This gear ends the drive train in a side-brush arm, and the user's brush fits straight on it.

Heights from the underside of the arm's collar:
- Driven by a PA6 idler, 16 teeth, module 0.8, 20°, z 8.4 to 12, 15.2 mm away. It must turn as fast as the 22-tooth gear at the train's start.
- Lower bearing: bronze bush, bore 8.03 mm, z 5.3 to 8.3. Below it a felt ring of 7.6 mm bore wipes at z 3.5 to 4.5.
- Upper bearing: bronze bush, bore 2.03 mm, z 10.5 to 13.5, in a 6.4 mm boss.
- Brush: 5 mm square socket, z 0.1 to 3.1, held by a central M2 screw that is removed many times.
- Stall torque 0.26 N m; hair and damp.
- 1,000,000 a year.

Gear, spindle and square drive are one acetal moulding, so no joint has to carry the 0.26 N m. Acetal slides well in bronze and pairs with the nylon idler. Equal speed means 22 teeth.

The spindle is 7.94 mm, a running fit in the lower bush and a light rub in the felt. The gear's face at z 8.4 sits 0.1 mm over that bush. The upper bush reaches below the tooth tops, so the top is recessed 11.6 mm wide down to z 9.9. A short hub there ends 0.3 mm under the bush. Its 1.98 mm bore grips a 2 mm steel pin, since a plastic journal that thin would be weak.

The 5 mm square has 0.6 mm corners and a chamfered end. Plastic threads would not last, so a closed-ended threaded insert, 3 x 6 mm, is moulded in up to z 6.1, with 1 mm of acetal left at each flat and 1 mm under the pin. An open 4 mm insert would need a hole above it for the screw's tip, and a 2 mm hole there cannot be moulded: its core would have to draw out through the insert's M2 thread, which is only about 1.6 mm across inside. The 6 mm take in 4 mm of full thread, 1.2 mm for the tap's run-out and a 0.8 mm end, so the brush's screw may reach 4 mm into the insert.

The part in CadQuery (millimetres):

```python
"""Output gear."""

import math
import cadquery as cq

DRAFT = 0.6
MODULE = 0.5
ARM_MODULE = 0.8
PRESSURE_ANGLE = 20
BACKLASH = 0.1
END_PLAY = 0.3
ARM_TEETH = 22
ARM_GEAR_Z = (8.4, 12)
GEAR_HUB_D = 5.2
PIN_PRESS_D = 1.98
SPINDLE_PIN = (7.1, 6)


def polar(r, angle):
    return (r * math.cos(math.radians(angle)), r * math.sin(math.radians(angle)))


TIP_BUSH_Z = 10.5
SPINDLE_D, SQUARE, SQUARE_Z = 7.94, 5, (0.1, 3.1)  # 5 mm square drive of the brush
INSERT = (2, 3, 6)  # thread, outside, length: closed-ended, for the brush's screw


def up(z):
    """A workplane at height z that extrudes upward."""
    return cq.Workplane("XY", origin=(0, 0, z))


def down(z):
    """A workplane at height z that extrudes downward."""
    return cq.Workplane("YX", origin=(0, 0, z))


def teeth(plan, count, module=MODULE):
    """An involute wheel with rounded roots and a tooth on +x."""
    pitch_r, pressure = module * count / 2, math.radians(PRESSURE_ANGLE)
    base_r, tip_r, root_r = pitch_r * math.cos(pressure), pitch_r + module, pitch_r - module * 1.25
    thick = module * (math.pi / 2 - BACKLASH / MODULE / 2)

    def half(r):
        roll = math.acos(min(base_r / r, 1))
        return math.degrees(thick / (2 * pitch_r) + math.tan(pressure) - pressure - math.tan(roll) + roll)

    foot_r = max(base_r, root_r + 0.3 * module)
    mid_r = 0.6 * foot_r + 0.4 * tip_r
    step = 360 / count
    plan = plan.moveTo(*polar(foot_r, -half(foot_r)))
    for k in range(count):
        a = k * step
        plan = (
            plan.threePointArc(polar(mid_r, a - half(mid_r)), polar(tip_r, a - half(tip_r)))
            .lineTo(*polar(tip_r, a + half(tip_r)))
            .threePointArc(polar(mid_r, a + half(mid_r)), polar(foot_r, a + half(foot_r)))
            .threePointArc(polar(root_r, a + step / 2), polar(foot_r, a + step - half(foot_r)))
        )
    return plan.close()


foot, top = ARM_GEAR_Z
shoulder = TIP_BUSH_Z - END_PLAY
web = foot + 1.5

wheel = (
    teeth(up(foot), ARM_TEETH, module=ARM_MODULE)
    .extrude(top - foot)
    .cut(down(top).circle(11.6 / 2).extrude(top - web, taper=DRAFT))
    .union(up(web).circle(GEAR_HUB_D / 2).extrude(shoulder - web, taper=DRAFT))
)

spindle = down(foot).circle(SPINDLE_D / 2).extrude(foot - SQUARE_Z[1]).faces("<Z").edges().chamfer(0.3)

square = (
    down(SQUARE_Z[1])
    .placeSketch(cq.Sketch().rect(SQUARE, SQUARE).vertices().fillet(0.6))
    .extrude(SQUARE_Z[1] - SQUARE_Z[0], taper=DRAFT)
    .faces("<Z")
    .edges()
    .chamfer(0.3)
)

gear = (
    wheel.union(spindle)
    .union(square)
    .cut(up(SQUARE_Z[0]).circle(INSERT[1] / 2).extrude(INSERT[2]))
    .cut(down(shoulder).circle(PIN_PRESS_D / 2).extrude(shoulder - SPINDLE_PIN[0]))
)

# lead-in at the mouth of the pin's hole
mouth = cq.selectors.BoxSelector((-1.2, -1.2, shoulder - 0.1), (1.2, 1.2, shoulder + 0.1), boundingbox=True)
result = gear.edges(mouth).chamfer(0.2)
```
